The auger of a bench meat grinder takes meat from a feed neck and presses it against a knife and plate. It comes out daily for hot alkaline washing.

Positions are from the front face of a thrust washer, 60 mm across, that the auger bears on.
- Behind: a bush with a 30 mm bore, 3 to 48 mm; then a driving socket, 23 mm square with corners at 29 mm, 54 to 82 mm, entered blind.
- Ahead: a housing bore of 82 mm, and a neck 73 mm across, centred at 45 mm.
- The knife's back face is at 157 mm. A stud drives it, with a 20 mm shank 24 mm long and a cross hole for an 8 mm pin, 11 mm behind that face.
- 85 N m at 165 rpm, both ways; 217 N m in a jam. To grind, it turns anticlockwise, seen from the knife's end.
- 250 kg of meat an hour.
- 3,000 a year.

A spiral with a changing pitch is slow to mill and easy to cast, so the auger is investment cast in 304, then turned and milled where it fits other parts, and polished.

The flight is 80 mm across, 1 mm clear of the bore all round. Its pitch shortens from about 48 mm under the neck to 28 at the knife, while the core grows from 30 to 40 mm. Both squeeze the meat forward. The thicker nose also leaves 9 mm or more of metal round the stud's hole, and the cross pin drives the stud in either direction.

A collar 80.4 mm across and 6 mm thick closes the bore behind the meat and bears on the washer. The bush centres the 29.9 mm journal. The square behind it, 22.6 mm, is loose in its socket and only passes torque: 35 MPa of shear at work and 90 in a jam, under the 118 or so at which 304 yields. Its tip is coned to find the socket.

The part in FreeCAD (millimetres):

```python
"""Auger. z runs forward along its axis, and the thrust washer's front face is at z = 62."""

import FreeCAD as App
import Part
from FreeCAD import Vector
from math import cos, radians, sin, tan

SHAFT_NOSE = 8
TAIL_D = 30
JOURNAL_D = TAIL_D - 0.07
HEAD_END = 240
BORE_END = 59
WASHER_T = 3
DRIVE, DRIVE_CORNERS, DRIVE_PLAY, TAIL_END, TAIL_TIP = 23, 29, 0.4, -18, 19  # square drive with turned corners and a coned tip
COLLAR_X, COLLAR_D, COLLAR_T = BORE_END + WASHER_T, 80.4, 6
AUGER_D, CORE_D, NOSE_D, PITCH_IN, PITCH_OUT, FLIGHT_TURNS = 80, 30, 40, 56, 28, 3.875
FLANK = [(AUGER_D / 2, 0.05), (CORE_D / 2 + 3, 0.165), (CORE_D / 2 - 0.5, 0.3)]  # radius, and half width as a share of the pitch
PLATE_T = 10
PLATE_PROUD = 3
PLATE_X = HEAD_END + PLATE_PROUD - PLATE_T
KNIFE_T = 14
STUD_D = 20
STUD_L = 24
CROSS_PIN_D, CROSS_PIN_Z, CROSS_PIN_TURN = 8, -11, 20  # it drives the stud both ways
AUGER_END = PLATE_X - KNIFE_T
FLIGHT_END = AUGER_END - 9


def drilled(d, z0, z1, tap, thread, point=140):
    """A blind hole downward, d across with the drill's point, widened to a plain bore that is tap across and thread deep."""
    tip = z1 - d / 2 / tan(radians(point / 2))
    return turned((0, z0), (tap, z0), (tap, z0 - thread), (d, z0 - thread), (d, z1), (0, tip))


def turned(*profile):
    """A solid of revolution from corners (diameter, z)."""
    points = [Vector(d / 2, 0, z) for d, z in profile]
    face = Part.Face(Part.makePolygon(points + points[:1]))
    return face.revolve(Vector(0, 0, 0), Vector(0, 0, 1), 360)


def flight(turn):
    """Station and pitch of the left-hand flight after so many turns; the pitch shortens toward the knife."""
    pitch = PITCH_IN + (PITCH_OUT - PITCH_IN) * turn / FLIGHT_TURNS
    return FLIGHT_END - (FLIGHT_TURNS - turn) * (pitch + PITCH_OUT) / 2, pitch


TAIL_SQUARE_END = SHAFT_NOSE + 2
TAIL = [(TAIL_TIP, TAIL_END), (DRIVE_CORNERS - DRIVE_PLAY, TAIL_END + 5), (DRIVE_CORNERS - DRIVE_PLAY, TAIL_SQUARE_END + 0.5), (JOURNAL_D, TAIL_SQUARE_END + 3), (JOURNAL_D, COLLAR_X)]


def square_flats(across, z0, z1):
    square = Part.makeBox(across, across, z1 - z0, Vector(-across / 2, -across / 2, z0))
    return Part.makeCylinder(across, z1 - z0, Vector(0, 0, z0)).cut(square)


def auger_core():
    """It thickens toward the knife."""
    return turned((0, COLLAR_X), (CORE_D, COLLAR_X), (NOSE_D, AUGER_END), (0, AUGER_END))


def bezier(poles):
    curve = Part.BezierCurve()
    curve.setPoles(poles)
    return curve.toShape()


def flight_section(turn):
    z, pitch = flight(turn)
    angle = radians(-360 * turn)
    upper = [Vector(r * cos(angle), r * sin(angle), z + share * pitch) for r, share in FLANK]
    lower = [Vector(r * cos(angle), r * sin(angle), z - share * pitch) for r, share in reversed(FLANK)]
    return Part.Wire([
        bezier(upper),
        Part.LineSegment(upper[-1], lower[0]).toShape(),
        bezier(lower),
        Part.LineSegment(lower[-1], upper[0]).toShape(),
    ])


sections = round(12 * FLIGHT_TURNS)
blade = Part.makeLoft([flight_section(FLIGHT_TURNS * k / sections) for k in range(sections + 1)], True, False, False, 8)

flight_start = COLLAR_X + COLLAR_T / 2
flight_room = Part.makeCylinder(AUGER_D, AUGER_END - 0.2 - flight_start, Vector(0, 0, flight_start))

cross_pin = Part.makeCylinder(
    CROSS_PIN_D / 2,
    NOSE_D + 2,
    Vector(-NOSE_D / 2 - 1, 0, AUGER_END + CROSS_PIN_Z),
    Vector(1, 0, 0),
)
cross_pin.rotate(Vector(0, 0, 0), Vector(0, 0, 1), CROSS_PIN_TURN)

result = (
    blade.common(flight_room)
    .fuse(auger_core())
    .fuse(turned((0, TAIL_END), *TAIL, (COLLAR_D, COLLAR_X), (COLLAR_D, COLLAR_X + COLLAR_T), (0, COLLAR_X + COLLAR_T)))
    .cut(square_flats(DRIVE - DRIVE_PLAY, TAIL_END, TAIL_SQUARE_END))
    .cut(drilled(STUD_D - 1, AUGER_END, AUGER_END - STUD_L - 2, STUD_D, STUD_L + 1))
    .cut(cross_pin)
    .removeSplitter()
)
Part.show(result)
```
